Job: close the end of a motor-driven slide and hold up its covers. 800 a year. Datum: underside of the slide's base, on its centre line.

Neighbours
- Base plate, 142 mm wide and 10 mm thick, with M4 threads in its end face at x ±60, z 5.
- Two flat side covers, 48 mm high, lying against x ±71. They are held by M3 screws at z 16 and 38.
- Top cover: a 1.5 mm strip, 112 mm wide, rolled to an inner radius of 270 mm, its crown's underside at z 72. One M3 screw on the centre line holds each end.
- The flat plate that carries the machine's boom passes over at z 76; screw heads must stay below it.

The covers' screws sit 5 mm from the slide's end. Loads are only those of hands and knocks. The end is in plain view.

Three covers meet at this piece, so it needs edges thick enough to tap. I mill it from 6061, 10 mm thick, which puts the M3 threads in the middle of the edge with 3.5 mm of metal on either side.

The outline is 142 mm wide, flush with the base, so the side covers lie flat against both. Its top follows the cover's 270 mm radius, 72 mm high at the crown and 62.5 mm at the sides; the strip rests on it along its whole width. With the strip and a low M3 head the stack reaches about 75.2 mm, under the plate that passes at 76.

Two 4.5 mm holes at x ±60 take the screws into the base. The cap is the same left and right, so one piece fits either end of a slide.

CAD program (CadQuery, mm):

```python
"""Slide end cap."""

import math
import cadquery as cq

PITCH = {3: 0.5, 4: 0.7, 5: 0.8, 6: 1, 8: 1.25, 10: 1.5, 12: 1.75, 16: 2}
CLEAR = {3: 3.4, 4: 4.5, 5: 5.5, 6: 6.6, 8: 9, 10: 11, 12: 13.5}
SLIDE_W = 142
SLIDE_FLOOR = 10
END_CAP_T = 10
DOME_R = 270
DOME_H = 72
END_CAP_SCREW_X = 60
SIDE_SCREW_Z = (16, 38)


def tapped(plane, points, m, depth):
    """Blind tapped holes: the thread, and the drilled core two pitches deeper."""
    pitch = PITCH[m]
    thread = plane.pushPoints(points).circle(m / 2).extrude(-depth)
    core = plane.pushPoints(points).circle((m - pitch) / 2).extrude(-(depth + 2 * pitch))
    return thread.union(core)


side_h = DOME_H - DOME_R + math.sqrt(DOME_R**2 - (SLIDE_W / 2) ** 2)

part = (
    cq.Workplane("XZ")
    .moveTo(-SLIDE_W / 2, 0)
    .lineTo(SLIDE_W / 2, 0)
    .lineTo(SLIDE_W / 2, side_h)
    .threePointArc((0, DOME_H), (-SLIDE_W / 2, side_h))
    .close()
    .extrude(-END_CAP_T)
    .faces("<Y")
    .workplane(origin=(0, 0, 0))
    .pushPoints([(x, SLIDE_FLOOR / 2) for x in (-END_CAP_SCREW_X, END_CAP_SCREW_X)])
    .hole(CLEAR[4])
)

top_hole = tapped(cq.Workplane("XY", origin=(0, 0, DOME_H)), [(0, END_CAP_T / 2)], 3, 8)
side_holes = tapped(
    cq.Workplane("YZ", origin=(SLIDE_W / 2, 0, 0)),
    [(END_CAP_T / 2, z) for z in SIDE_SCREW_Z],
    3,
    7,
)

result = part.cut(top_hole).cut(side_holes).cut(side_holes.mirror("YZ"))
```
